- Job: ties the two sides of a chest of drawers together at the bottom rear, and carries the back ends of the lowest drawer's runners.
- Datum: middle of the chest, front face of the back sheet, lower edge of the rail's housings.
- Sides: inner faces at 492 mm each way. Each has a housing 7 mm deep that reaches from the datum height to 9.2 mm above it; below that the side is solid.
- Runners and a dust sheet: their ends lie on this rail at datum height, reaching from the front to 41 mm before the back sheet. They must stay free to slide. The runners' top faces are 9 mm above datum.
- Back sheet: 4 mm thick, fixed to this rail.
- Rear feet: 30 mm high blocks, 9 mm below datum, from 422 to 512 mm each way. They bear on the sides, and this rail holds them on.
- Load: 100 N on either runner end, also when the chest is lifted by its top.
- 120 a year, for heated rooms.

The rail is planed pine, 998 x 50 x 18 mm, routed and left bare. Its grain runs along its length, so the width of the case stays constant.

The front 12 mm is cut down to half thickness. That ledge takes the runners and dust sheet at datum height and leaves them 3 mm to slide.

The ends are cut away below, leaving tongues 9 mm high and 7 mm long that rest on the solid wood under each housing. When the chest is lifted, 100 N on a tongue 38 mm wide is 100 / (7 x 38) = 0.4 MPa, so the glue doesn't carry the load alone.

Two countersunk holes at each end, 436 and 476 mm from the middle, take 4 mm screws down into the feet. Their heads lie flush, clear of the drawer. Three 2 mm pilot holes, 17 mm deep, take the back sheet's screws and are drilled in a jig.

The part in CadQuery (millimetres):

```python
"""Bottom back rail."""

import cadquery as cq

THIN_PLY = 4
PILOT = {2: 1.3, 3: 2, 3.5: 2.3, 4: 2.6}  # wood screw: pilot drill
HALF = 510
RAIL = 18
SIDE = 18
INSIDE = HALF - SIDE
HOUSING = 7
BACK_RAIL_D = 50
LAP = 12
BACK_Y = 431
BACK_SCREWS_X = (-330, 0, 330)
BACK_SCREW_L = 20
SCREW_ROWS = (48, 408)
BACK_FOOT_X = (436, 476)
HANDS = (-1, 1)


def make_back_rail():
    return (
        cq.Workplane("YZ")
        .polyline(
            [
                (-BACK_RAIL_D, -RAIL / 2),
                (0, -RAIL / 2),
                (0, RAIL / 2),
                (LAP - BACK_RAIL_D, RAIL / 2),
                (LAP - BACK_RAIL_D, 0),
                (-BACK_RAIL_D, 0),
            ]
        )
        .close()
        .extrude(INSIDE + HOUSING, both=True)
        .faces(">Y")
        .workplane(origin=(0, 0, 0))
        .pushPoints([(x, 0) for x in BACK_SCREWS_X])
        .hole(PILOT[3], BACK_SCREW_L - THIN_PLY + 1)
    )


def tongued_back_rail():
    below_tongues = (
        cq.Workplane("XY")
        .pushPoints([(s * (INSIDE + HOUSING), 0) for s in HANDS])
        .rect(2 * HOUSING, 2 * BACK_RAIL_D + 2)
        .extrude(-RAIL)
    )
    return make_back_rail().cut(below_tongues)


def countersinks(body, places, screw, deeper=0):
    return (
        body.faces(">Z")
        .workplane(origin=(0, 0, 0))
        .pushPoints(places)
        .cskHole(screw + 0.5, 2 * (screw + 0.1 + deeper), 90)
    )


result = countersinks(
    tongued_back_rail(),
    [(s * x, SCREW_ROWS[1] - BACK_Y) for s in HANDS for x in BACK_FOOT_X],
    4,
)
```
